- Toothed belt pulley for two wrist drives of a robot arm. The same piece must serve in three places.
- Drive one: it turns a 56-tooth pulley at half its own speed, centres 60 mm apart.
- Drive two: a pair of them, 1:1, centres 120 mm apart.
- Belts: HTD 3M, 6 mm wide, 249 and 324 mm long.
- Shafts: 8 mm, 9 mm long from a shoulder of 10 mm. They have a 3 x 3 key, 8 long, sunk 1.8 deep.
- The belt runs from 1 to 7 mm, or from 2 to 8 mm, above the shoulder.
- Torque up to 0.7 N m, reversing, at up to 6000 rpm.
- Dry, under a cover. 300 a year.

Half speed on 56 teeth means 28 teeth. The 1:1 pair agrees: 2 x 120 + 28 x 3 = 324 mm of belt.

I turn it from 6061-T6, which keeps it light for quick reversals, and mill the grooves. It is 26 mm over the teeth and 9 mm wide, so it fills the shaft from the shoulder to the end.

It has one rim, 1.5 mm wide and 30 mm across. Turned end for end it suits either belt position, with 0.5 mm between belt and rim. In the 1:1 pair the two rims lie on opposite sides and keep the belt on between them.

The key carries the torque: 0.7 N m at 4 mm radius is 175 N, on about 7.5 mm² of keyway flank, or 23 MPa. An M2.5 set screw bears on the key and holds the pulley against the shoulder.

The grooves' edges are rounded to 0.3 mm at the tips, as sharp ones would cut into the roots of the belt's teeth. The lands between the grooves would be 0.85 mm wide with sharp edges; the two radii leave 0.16 mm of each at the full diameter.

The part in CadQuery (millimetres):

```python
"""Small pulley. z = 0 is the rim's outer face: it lies on the shaft's shoulder where the belt runs from 2 to 8, and at the shaft's end where it runs from 1 to 7."""

from math import tau
import cadquery as cq

KEY = (3, 1.4)  # width, depth in hub; servo shafts of 8 come with a key of 3

pitch = 3
teeth = 28
bore = 8
width = 9
grub = 2.5  # set screw

line, wide, deep = 0.38, 2.1, 1.3  # pitch line over the tips, groove's width and depth
radius = pitch * teeth / tau - line
PULLEY_RIM = 1.5
TIP_ROUND = 0.3  # on the grooves' edges, which bear on the roots of the belt's teeth
BORE_CHAMFER = 0.3

pulley = (
    cq.Workplane("XZ")
    .polyline([
        (bore / 2 + BORE_CHAMFER, 0),
        (radius + 2, 0),
        (radius + 2, PULLEY_RIM),
        (radius, PULLEY_RIM),
        (radius, width),
        (bore / 2 + BORE_CHAMFER, width),
        (bore / 2, width - BORE_CHAMFER),
        (bore / 2, BORE_CHAMFER),
    ])
    .close()
    .revolve(360, (0, 0, 0), (0, 1, 0))
)

grooves = (
    cq.Workplane("XY", origin=(0, 0, PULLEY_RIM))
    .polarArray(radius - deep + wide / 2, 0, 360, teeth)
    .circle(wide / 2)  # no straight flanks: the tips' rounding runs into the groove's own round
    .extrude(width)
)
pulley = pulley.cut(grooves)

pulley = (
    pulley.edges("|Z")
    .filter(lambda e: abs(e.Length() - (width - PULLEY_RIM)) < 0.01)  # only the tips' edges are so long
    .fillet(TIP_ROUND)
)

keyway = cq.Workplane("XY").box(bore / 2 + KEY[1], KEY[0], width, centered=(False, True, False))
grub_hole = (
    cq.Workplane("YZ", origin=(bore / 2 - 1, 0, width / 2))
    .circle(grub / 2)
    .extrude(radius - bore / 2 + 1)
)

result = pulley.cut(keyway).cut(grub_hole)
```
